- Job: holds a bundle of cables and air tubes away from a painted steel sheet inside a gas cabinet.
- Datum: the sheet's surface. The near side of the bundle lies 60 mm from it.
- The bundle is up to 12 mm thick and runs parallel to the sheet. One cable tie, up to 4.8 mm wide, goes round it.
- Sheets are 3 mm mild steel, coated after all fittings are on.
- Load: a snagged bundle may pull with 50 N at the tip, in any direction.
- The tubes are soft polyurethane and must not be cut.
- 1,600 a year, eight to a cabinet.

A flat strip standing on edge does this without a bend. It is laser cut from 3 mm mild steel, the same as the sheet it is welded to, so both are coated together.

It is 18 wide and 60 long. The worst pull is across the thin way: 50 N x 60 mm on a section of 18 x 3 gives 3,000/27 = 111 MPa at the weld, about half of yield.

The slot is 6 x 3, which passes a 4.8 tie with its width along the bundle. It leaves 4 mm of steel to the tip, so the tie draws the bundle down onto the end. The tip's corners are rounded to 4 mm, and the blanks are tumbled before welding, because the tubes lie right on that edge.

The model, in build123d:

```python
"""Tie tongue. Welded on by its edge at y = 0; the loom lies along x on its rounded tip."""

from build123d import *

WALL = 3
BRIDGE_ARCH = (10, 5)
TONGUE_W, TIE_SLOT, TIE_WEB = 18, (6, 3), 4
TIE_HEIGHTS = {"Tie bridge": BRIDGE_ARCH[1], "Tie tongue": 60, "Panel tongue": 90}
MIDDLE = ((0, 0),)


def pad(size, z0, z1, at=MIDDLE, r=0, on=Plane.XY, mode=Mode.ADD):
    with BuildSketch(on.offset(z0)) as outline:
        with Locations(*at):
            RectangleRounded(size[0], size[1], r) if r else Rectangle(size[0], size[1])
    extrude(outline.sketch, amount=z1 - z0, dir=on.z_dir, mode=mode)


def pocket(size, z0, z1, at=MIDDLE, r=0, on=Plane.XY):
    pad(size, z0, z1, at, r, on, Mode.SUBTRACT)


piece = "Tie tongue"

length = TIE_HEIGHTS[piece]
with BuildPart() as tongue:
    pad((TONGUE_W, length), -WALL / 2, WALL / 2, [(0, length / 2)])
    fillet(tongue.edges().filter_by(Axis.Z).group_by(Axis.Y)[-1], TIE_WEB)
    pocket(TIE_SLOT, -WALL, WALL, [(0, length - TIE_WEB - TIE_SLOT[1] / 2)], 1)

result = tongue.part
```
